Two aluminium uprights carry the shelves of a serving robot. Each stands on a steel deck and is held from below by two M6 screws in one line, fore and aft, through the middle of its 20 mm depth. That line resists sideways rocking poorly. Add a part that steadies the joint.

Datum: the deck's top face and the upright's inner face, at the middle of its 40 mm width.
- Deck threads: M4, 10 mm to each side of the middle, 26.5 mm inboard.
- Upright threads: M5, 6 mm to each side of the middle, 24 mm up.
- A plastic lid lies 37 mm above the deck.
- Worst case: a 50 N sideways push on the robot's head, so 25 N at each upright's top, 666 mm up. The M6 joint shares it.
- Two per robot, 6,000 a year. No press tools are available.

What the joint lacks is a second line of screws away from the first. An angle bracket gives it: one leg on the deck, one against the upright.

I laser-cut it from 3 mm DC01, bend it once to a 3 mm inner radius and zinc plate it. It is 40 mm wide, like the upright, so the bend is as stiff as the place allows. The deck leg reaches 38 mm inboard, which is 11.5 mm past the centres of the M4 screws. The upright leg is 35 mm high and stays 2 mm below the lid.

Clearance holes of 4.5 and 5.5 mm let the bracket settle against both faces before the screws are tightened, so a hole or bend slightly out of place doesn't pull the upright over. It is symmetrical, and one piece serves left and right.

The part in FreeCAD (millimetres):

```python
"""Upright foot."""

import math
import FreeCAD as App
import Part
from FreeCAD import Vector

CLEAR = {3: 3.4, 4: 4.5, 5: 5.5, 6: 6.6, 8: 9}  # clearance holes, ISO 273 medium
SIDES = (1, -1)  # left, right
BAY_Y = 204
LINER_T = 2.5
BRACKET_T = 3
BRACKET_R = 3
DECK_Z = 240
DECK_T = 4
DECK_TOP = DECK_Z + DECK_T
UPRIGHT_Y = BAY_Y + LINER_T
UPRIGHT_W = 40
FOOT_L, FOOT_H = 38, 35
FOOT_SCREW_Z, FOOT_SCREW_Y = 268, 180


def folded(length, height, t, r, width):
    """Sheet of thickness t, bent to the inner radius r."""
    x = -width / 2
    bend = r + t  # outer radius, and the distance of the bend's axis from both outer faces
    c = math.sqrt(0.5)

    def arc(radius):
        return Part.Arc(
            Vector(x, -bend, bend - radius),
            Vector(x, -bend + radius * c, bend - radius * c),
            Vector(x, -bend + radius, bend),
        ).toShape()

    def line(a, b):
        return Part.makeLine(Vector(x, *a), Vector(x, *b))

    wire = Part.Wire([
        line((-length, 0), (-bend, 0)),
        arc(bend),
        line((0, bend), (0, height)),
        line((0, height), (-t, height)),
        line((-t, height), (-t, bend)),
        arc(r),
        line((-bend, t), (-length, t)),
        line((-length, t), (-length, 0)),
    ])
    return Part.Face(wire).extrude(Vector(width, 0, 0))


def bracket(length, height, width, holes):
    """A bent strip of that width, with rounded corners and its holes."""
    part = folded(length, height, BRACKET_T, BRACKET_R, width)
    ends = [(-length, BRACKET_T / 2), (-BRACKET_T / 2, height)]
    corners = [Vector(s * width / 2, *end) for end in ends for s in SIDES]
    edges = [e for e in part.Edges if any((e.CenterOfMass - p).Length < 0.01 for p in corners)]
    part = part.makeFillet(min(4, width / 4), edges)
    return part.cut(holes)


# Through holes in plate, from 1 mm above the screw's seat
FOOT_HOLES = [
    Part.makeCylinder(CLEAR[4] / 2, 18, Vector(k * 10, FOOT_SCREW_Y - UPRIGHT_Y, BRACKET_T + 1), Vector(0, 0, -1))
    for k in SIDES
]
HEEL_HOLES = [
    Part.makeCylinder(CLEAR[5] / 2, 18, Vector(k * 6, -BRACKET_T - 1, FOOT_SCREW_Z - DECK_TOP), Vector(0, 1, 0))
    for k in SIDES
]

result = bracket(FOOT_L, FOOT_H, UPRIGHT_W, FOOT_HOLES + HEEL_HOLES)
Part.show(result)
```
